A child turns this toy robot's head by hand, and it must stay where it is left. The neck joins head to torso. Datum: turning axis, and the torso's top as z = 0. Torso and head are each in two halves that close round the neck sideways.

- Torso collar: bore 27.5 mm, from z -3.1 to 0. Under it, a recess 33.2 mm across has room for a flange; beyond the recess the torso's wall reaches down to z -3.7, and to -4.0 at 16 mm to either side.
- A greased O-ring, 25 × 1.5, gives the friction in that bore.
- Stops in the torso: ribs 17 to 20 mm from the axis, down to z -7.6. Their faces run parallel to lines 45° left and right of straight back, 2.8 mm beyond them.
- Head floor: z 9.5 to 11.5, rising 1.5° to each side; hole 27.3 mm with a slot 4.1 wide and 29.6 long, front to back. The head must not turn on the neck.
- Five wires pass through the middle.
- Turned against a stop: 0.44 N·m.

Because both neighbours close from the sides, a one-piece spool can be trapped by its flanges without any screw. The flanges are 32 mm across, and the visible body between torso and head is 30.

The O-ring sits in a groove 25 mm across and 2 wide. The collar leaves it (27.5 - 25) / 2 = 1.25 mm, a squeeze of 17%.

A lug points straight back, 5.6 mm wide to suit stop faces 2.8 mm off the line, and reaches 20 mm from the axis. At 0.44 N·m it takes 24 N, about 6 MPa at its root. Two keys, 4 mm wide, enter the head's slot.

The spool is moulded in ABS and drawn sideways, so the flange faces are slightly coned. A slide forms the bore: 22 mm below, which leaves 1.4 mm of wall behind the groove, and 24 above. The body is still 3 to 4 mm thick, which may leave slight sink marks.

The model, in build123d:

```python
"""Neck. Heights count from the floor under the robot: the torso's top, z = 0 in the brief, is at RIDGE_TOP. +y points back."""

from functools import cache
from math import radians, tan
from build123d import *

WALL = 2.0  # torso and head
THIN = 1.5  # small mouldings
LEAST_DRAFT = 0.5
FIT, PLAY = 0.1, 0.2  # of seats, and of pieces that are trapped between two halves
RIDGE_TOP = 146.3
NECK_D = 30
NECK_WAIST_D, NECK_BORES, NECK_FLANGE_D, NECK_SEAT = 27.2, (22, 24), 32, 143.2
NECK_LUG, NECK_KEY = (20, 5.6, 1.9), (15, 4)  # reach, width and thickness
NECK_FOOT = 3
NECK_RING, NECK_GROOVE, NECK_RING_Z = (25, 1.5), 2, 144.7  # the greased friction O-ring, which the collar squeezes by 17%
HEAD_FLOOR = 155.8
HEAD_DRAFT = 1.5


def plane_at(plane, x=0, y=0, z=0, flip=False):
    """A plane parallel to another, at a point of it; flip turns it over about its x."""
    return Plane(plane.from_local_coords((x, y, z)), x_dir=plane.x_dir, z_dir=-plane.z_dir if flip else plane.z_dir)


def slope(angle):
    return tan(radians(angle))


def turned(profile, on=Plane.XY):
    """An outline of (radius, height) revolved about the plane's normal."""
    with BuildPart() as body:
        with BuildSketch(Plane.XZ):
            with BuildLine():
                Polyline(profile, close=True)
            make_face()
        revolve(axis=Axis.Z)
    return on * body.part


def block(on, size, length, draft=LEAST_DRAFT, angle=0):
    """A rib, lug or pocket: a rectangle raised from a plane; it narrows, or widens if the draft is negative."""
    with BuildPart() as body:
        for height in (0, length):
            with BuildSketch(Plane.XY.offset(height)):
                Rectangle(*(side - 2 * height * slope(draft) for side in size), rotation=angle)
        loft(ruled=True)
    return on * body.part


def neck_ends():
    """The heights of the flanges' inner faces."""
    return NECK_SEAT - PLAY, HEAD_FLOOR + WALL + NECK_WAIST_D / 2 * slope(HEAD_DRAFT)


def neck_bore():
    """From the foot upward; it is narrower behind the O-ring's groove."""
    (low, high), (narrow, wide) = neck_ends(), (d / 2 for d in NECK_BORES)
    return [(narrow, low - NECK_FOOT), (narrow + FIT, RIDGE_TOP), (wide, RIDGE_TOP + WALL), (wide + PLAY, high + THIN)]


def neck_profile():
    """A spool with a groove in its lower waist; the faces are coned for draft."""
    waist, body, flange, groove, cone = NECK_WAIST_D / 2, NECK_D / 2, NECK_FLANGE_D / 2, NECK_RING[0] / 2, 0.08
    (low, high), under, over = neck_ends(), NECK_RING_Z - NECK_GROOVE / 2, NECK_RING_Z + NECK_GROOVE / 2
    return [(flange, low - NECK_FOOT + 2 * cone), (flange, low - cone), (waist, low), (waist, under), (groove, under + cone), (groove, over - cone), (waist, over),
            (waist, RIDGE_TOP), (body, RIDGE_TOP + cone), (body, HEAD_FLOOR - cone), (waist, HEAD_FLOOR), (waist, high), (flange, high + cone),
            (flange, high + THIN - 2 * cone), *reversed(neck_bore())]


@cache
def make_neck():
    (reach, width, thickness), foot = NECK_LUG, neck_bore()[0][1]
    with BuildPart() as neck:
        add(turned(neck_profile()))
        start = NECK_WAIST_D / 2 - 0.5
        add(block(plane_at(Plane.XY, 0, (start + reach) / 2, foot + PLAY), (width, reach - start), thickness, 0))
        for way in (1, -1):  # keys in the head's floor
            add(block(plane_at(Plane.XY, 0, way * (start + NECK_KEY[0] - 0.3) / 2, HEAD_FLOOR - 0.5), (NECK_KEY[1], NECK_KEY[0] - 0.3 - start), WALL + 1.5, 0))
    return neck.part


result = make_neck()
```
